- Sits between a worm gearmotor and a carriage plate, so that the motor's pinion can be set against a rack.
- Datum: pinion axis on the carriage's back face; x to the right, y up, seen from the front.
- Gearmotor: flange 142 square and 14 thick, four holes for M10 at (±53, ±53). From 31 mm behind the flange's face its housing begins, and reaches out as far as x = 106.
- Pinion: 66 over its teeth, passing forwards through the carriage.
- Carriage threads: M10 at (-53, ±88) and (125, ±50). The plate's window begins at x = -74.
- A roller shaft's washer, 56 across, lies on the plate at (108, -129).
- The pinion must shift by about 1 mm towards or away from the rack, which lies above.
- Load: 4.3 kN along the rack, 45 mm in front of the datum face; 130 N m.
- Needed: 60 a year.

Two sets of screws share one plate: one holds the gearmotor to the adapter, the other holds the adapter to the carriage. Only the second set has play. Its holes are 12 for M10, so the whole drive shifts by 1 mm each way to set the tooth play.

The gearmotor's screws enter from the carriage side and are countersunk flush, so the adapter lies flat. At 20 mm thick, 14 mm of plate remains under their heads.

Four M10 bolts clamp with roughly 29 kN each and hold about 17 kN by friction, against 4.3 kN from the rack. The plate is lightly loaded, and S235 is enough.

The outline follows the neighbours. The left edge at x = -72 stops just short of the window. On the right the bolts stand at x = 125, outside the worm housing, where a socket reaches them. The corners there are cut at a slant, since a square corner would lie on the roller shaft's washer. The plate is laser-cut, then drilled and countersunk, with a 72 mm hole for the pinion.

The part in FreeCAD (millimetres):

```python
"""Drive adapter. Its wide bolt holes set the pinion's backlash.

z = 0 is the face on the gearmotor; the datum, the carriage's back face, is at z = 20, and +z points to the front."""

import FreeCAD as App
import Part
from FreeCAD import Vector

CORNERS = [(i, j) for j in (1, -1) for i in (-1, 1)]
PINION_HOLE = 72
ADAPTER_T, ADAPTER_BOLTS, REDUCER_BOLT = 20, [(-53, 88), (-53, -88), (125, 50), (125, -50)], 53
REDUCER_SCREWS = [(i * REDUCER_BOLT, j * REDUCER_BOLT) for i, j in CORNERS]
CLEAR = {5: 5.5, 6: 6.6, 8: 9, 10: 11, 12: 13.5, 16: 17.5, 20: 22}


def holes(d, points):
    return [Part.makeCylinder(d / 2, ADAPTER_T, Vector(x, y, 0)) for x, y in points]


def countersink(d, points, z):
    r = 1.12 * d
    # a 90 degree cone is as deep as its radius
    cones = [Part.makeCone(r, 0, r, Vector(x, y, z), Vector(0, 0, -1)) for x, y in points]
    return holes(CLEAR[d], points) + cones


outline = [(-72, -106), (20, -106), (145, -70), (145, 70), (20, 106), (-72, 106)]
wire = Part.makePolygon([Vector(x, y, 0) for x, y in outline + outline[:1]])
p = Part.Face(wire).extrude(Vector(0, 0, ADAPTER_T))
p = p.makeFillet(10, [e for e in p.Edges if e.BoundBox.ZLength > ADAPTER_T / 2])
p = p.cut(holes(PINION_HOLE, [(0, 0)]) + holes(12, ADAPTER_BOLTS))
p = p.cut(countersink(10, REDUCER_SCREWS, ADAPTER_T))

result = p
Part.show(result)
```
